This part clamps the tilt of an outdoor stage light by hand, and is also its axle when loose. Two are used on each light, so 20,000 are needed a year.

- Datum: outer face of the support arms, on the tilt axis.
- Inwards from there: 5 mm of steel arms with an 8.5 mm hole, then a 2 mm rubber friction washer round a 1.5 mm high spigot of cast aluminium. In the spigot's face starts a blind M8 thread, 17 mm deep, so it lies 0.5 mm behind the arms until the washer is squeezed. At least 12 mm of it must be engaged.
- Torque: 2 to 3 N·m by hand, also with gloves.
- The clamping force bears on the arm's outer face, round the hole.
- Room: at most 50 mm outwards, to fit the transport case.
- Rain, sun, and metal at up to 85 °C.

A steel thread and a plastic grip suit this best, so glass-filled nylon (PA6-GF30) is moulded over the head of a stainless M8 x 40 hexagon bolt. The 13 mm hexagon carries the torque. The bolt stands out 20 mm: 5 through the arms, 0.5 across the gap behind them and 14.5 in the thread, with 2.5 mm left before its end. Squeezing the washer closes the gap, which makes that 15 in the thread and 2 mm left.

Friction in the thread and under the hub has a lever of about 2.1 mm, so at 3 N·m the bolt pulls 3/0.0021 = 1.4 kN. Under its head 96 mm² of nylon take that at 15 MPa. The hub's 23.5 mm face spreads it on the arm.

The grip is 53 mm across with six shallow flutes, and stands 16 mm off the arm so that gloved fingers reach behind it. The whole knob is 30 mm high.

Thick nylon sinks and cools slowly. The grip is therefore hollow from below, with a 3.5 mm top, and six holes core the hub round the bolt.

CAD program (CadQuery, mm):

```python
"""Knob."""

from math import cos, radians, sin
import cadquery as cq


def polar(r, angle):
    return r * cos(radians(angle)), r * sin(radians(angle))


KNOB_D, KNOB_H, GRIP_H, GRIP_HOLLOW_D, HUB_D = 53, 30, 14, 43, 23.5
FLUTES, FLUTE_R, FLUTE_DEPTH = 6, 24, 3
STUD_L, STUD_OUT = 40, 20


def make_stud():
    """Hexagon bolt; its head takes the knob's torque."""
    corner_r = 13 / 2 / cos(radians(30))
    return (
        cq.Workplane("XY")
        .polyline([polar(corner_r, 60 * k) for k in range(6)])
        .close()
        .extrude(5.3)
        .union(cq.Workplane("XY").circle(4).extrude(-STUD_L))
    )


under, head = KNOB_H - GRIP_H, STUD_L - STUD_OUT

outline = (
    cq.Sketch()
    .circle(KNOB_D / 2)
    .parray(KNOB_D / 2 - FLUTE_DEPTH + FLUTE_R, 0, 360, FLUTES)
    .circle(FLUTE_R, mode="s")
    .reset()
    .vertices()
    .fillet(3)
)
grip = (
    cq.Workplane("XY", origin=(0, 0, under))
    .placeSketch(outline)
    .extrude(GRIP_H, taper=1)
    .faces(">Z")
    .edges()
    .fillet(1.5)
)
hollow = (
    cq.Workplane("XY", origin=(0, 0, under))
    .circle(GRIP_HOLLOW_D / 2)
    .extrude(KNOB_H - 3.5 - under, taper=1)
)
hub = cq.Workplane("XY").circle(HUB_D / 2).extrude(KNOB_H - 3.5, taper=-0.6)
coring = (
    cq.Workplane("XY")
    .pushPoints([polar(7.8, 30 + 60 * k) for k in range(6)])
    .circle(4.5 / 2)
    .extrude(head - 2, taper=1)
)

result = (
    grip.cut(hollow)
    .union(hub)
    .cut(coring)
    .cut(make_stud().translate((0, 0, head)))
)
```
